A cart carrier's steered front wheel hangs from this plate and pushes up with 3.6 kN. From the steering axis, x across and y rearward: a slewing bearing bolts on below with eight M10 on 139 mm and 8 mm dowels at y ±69.5, their spacing varying by ±0.18. Ledges tapped M10 carry the plate at x ±263, y −82, 18, 118, 218. A 100 mm lead guard fills the centre, with M3 screws at x ±54.5. The steering motor hangs at (−125, 125) on three M8, 50 from its axis; a 40 mm encoder passes through at (125, 125), with three M4 on 63 mm. Stop pins of 12 mm stand at (±132.5, 26). A trough needs M5 at (±100, −132), (±145, −132), (±145, 241). Lift cranks sweep x ±176 to ±229, back to y −21. Indoors, 50 yearly.

Everything that steers is located from this plate, but its loads are modest. It is 15 mm S235, laser cut to 552 by 403 mm, then drilled, reamed, milled for the dowel slot and zinc plated.

Two slots 74 mm wide, open to the front, let the cranks swing through. They narrow the plate to 250 mm at x = 164. Half the wheel load bends it there with 1.8 kN × 99 mm = 180 N m, which is 19 MPa. Across the centre hole 285 mm remain, and 1.8 kN × 263 mm makes at most 44 MPa. The thickness also gives the pressed stop pins a 15 mm seat and room for countersunk M8 heads.

The rear dowel enters a reamed 8.03 mm hole, which places the bearing. The front one enters a slot 8.03 mm wide and 10 mm long. It fixes only the angle and takes up the scatter in the dowels' spacing. Both 8.03 mm widths hold after plating: 8 µm of zinc on each side would close them to 8.014 mm, and an 8 m6 dowel may measure 8.015 mm.

The model, in build123d:

```python
"""Drive plate. Its underside lies on z = 0. y runs rearward from the vehicle's front panel, so the steering axis stands at x = 0, y = DRIVE_Y = 377."""

from math import cos, radians, sin
from build123d import *

HALF = 290
WALL = 6
INSIDE = HALF - WALL
BULKHEAD_Y = 628
REAR_Y = 1190
WHEELBASE = 813
DRIVE_Y = REAR_Y - WHEELBASE
MODULE = 3
GEAR_TEETH = 100
PINION_TEETH = 18
CENTRES = MODULE * (GEAR_TEETH + PINION_TEETH) / 2
RING_INNER_PCD = 139
PLATE = 15
PLATE_FRONT = 225
PLATE_SCREWS = [(side * 263, y) for side in (1, -1) for y in (295, 395, 495, 595)]
MOTOR_ANGLE = 135
ENCODER_ANGLE = 45
PILLAR_R = 50
DOG_R = 135
DOG_ANGLE = -90
STOP_ANGLE = 101
GUARD_D, GUARD_PCD = 100, 109
DOWEL_SLIP = 8.03
DOWEL_SLOT = (10, 3)
BRIDGE_YS = (245, 618)
CUP_PCD = 63
LOOP_X = 125
LEAD_CLAMP_SCREWS = (-25, 20)
BRIDGE_SCREWS = [side * (LOOP_X + x) for side in (-1, 1) for x in LEAD_CLAMP_SCREWS]
TROUGH_SCREWS = [(x, BRIDGE_YS[0]) for x in BRIDGE_SCREWS] + [(x, BRIDGE_YS[1]) for x in BRIDGE_SCREWS[1::2]]  # the first two also clamp the steered wheel's leads
CRANK_X = 196
CLEAR = {3: 3.4, 4: 4.5, 5: 5.5, 6: 6.6, 8: 9, 10: 11, 12: 13.5}
CUT = Mode.SUBTRACT


def polar(r, angle):
    return r * cos(radians(angle)), r * sin(radians(angle))


def circle_of(pcd, count, start=0):
    return [polar(pcd / 2, start + 360 * i / count) for i in range(count)]


def holes(d, spots):
    """Round holes in the open sketch."""
    with Locations(*spots):
        Circle(d / 2, mode=CUT)


def outline(*corners):
    """A face through corners (x, y), or (x, y, radius) where the corner is rounded."""
    with BuildSketch() as sketch:
        points = [c[:2] for c in corners]
        turn = sum(a[0] * b[1] - a[1] * b[0] for a, b in zip(points, points[1:] + points[:1]))
        Polygon(*(points if turn > 0 else points[::-1]), align=None)
        for c in corners:
            if len(c) > 2:
                fillet(sketch.vertices().sort_by_distance((*c[:2], 0))[0], c[2])
    return sketch.sketch


def sink(d):
    """Diameter of the countersink for an ISO 10642 screw."""
    return round(2.24 * d + 0.05, 1)


def countersinks(d, spots):
    with Locations(*spots):
        CounterSinkHole(CLEAR[d] / 2, sink(d) / 2, counter_sink_angle=90)


def steer_spot(angle, r=CENTRES):
    x, y = polar(r, angle)
    return x, DRIVE_Y + y


def around(centre, spots):
    return [(centre[0] + x, centre[1] + y) for x, y in spots]


PILLARS = [polar(PILLAR_R, MOTOR_ANGLE + a) for a in (-90, 0, 90)]
RING_DOWELS = circle_of(RING_INNER_PCD, 2, 90)
RING_HOLE, RING_SLOT = around((0, DRIVE_Y), RING_DOWELS)  # the rear hole places the bearing; the slot only clocks it, and takes up the error in the dowels' distance
STOP_PINS = [steer_spot(DOG_ANGLE + side * STOP_ANGLE, DOG_R) for side in (1, -1)]
CUP_SCREWS = around(steer_spot(ENCODER_ANGLE), circle_of(CUP_PCD, 3))


def drive_plate_blank():
    half = [(CRANK_X - 32, PLATE_FRONT, 10), (CRANK_X - 32, 378, 10), (238, 378, 10), (238, 270, 8), (INSIDE - 8, 270, 8), (INSIDE - 8, BULKHEAD_Y, 8)]
    with BuildPart() as plate:
        with BuildSketch():
            add(outline(*half, *[(-x, y, r) for x, y, r in half[::-1]]))
            holes(GUARD_D + 0.4, [(0, DRIVE_Y)])
            holes(44, [steer_spot(ENCODER_ANGLE)])
            holes(CLEAR[10], PLATE_SCREWS + around((0, DRIVE_Y), circle_of(RING_INNER_PCD, 8, 22.5)))
            holes(DOWEL_SLIP, [RING_HOLE])
            holes(12, STOP_PINS)
            holes(3, around((0, DRIVE_Y), circle_of(GUARD_PCD, 2)))
            holes(5, TROUGH_SCREWS)
        extrude(amount=PLATE)
        countersinks(8, [(*spot, PLATE) for spot in around(steer_spot(MOTOR_ANGLE), PILLARS)])
        countersinks(4, [(*spot, PLATE) for spot in CUP_SCREWS])
    return plate.part


with BuildPart() as plate:
    add(drive_plate_blank())
    with BuildSketch():
        with Locations(RING_SLOT):
            RectangleRounded(DOWEL_SLIP, *DOWEL_SLOT)
    extrude(amount=PLATE, mode=CUT)

result = plate.part
```
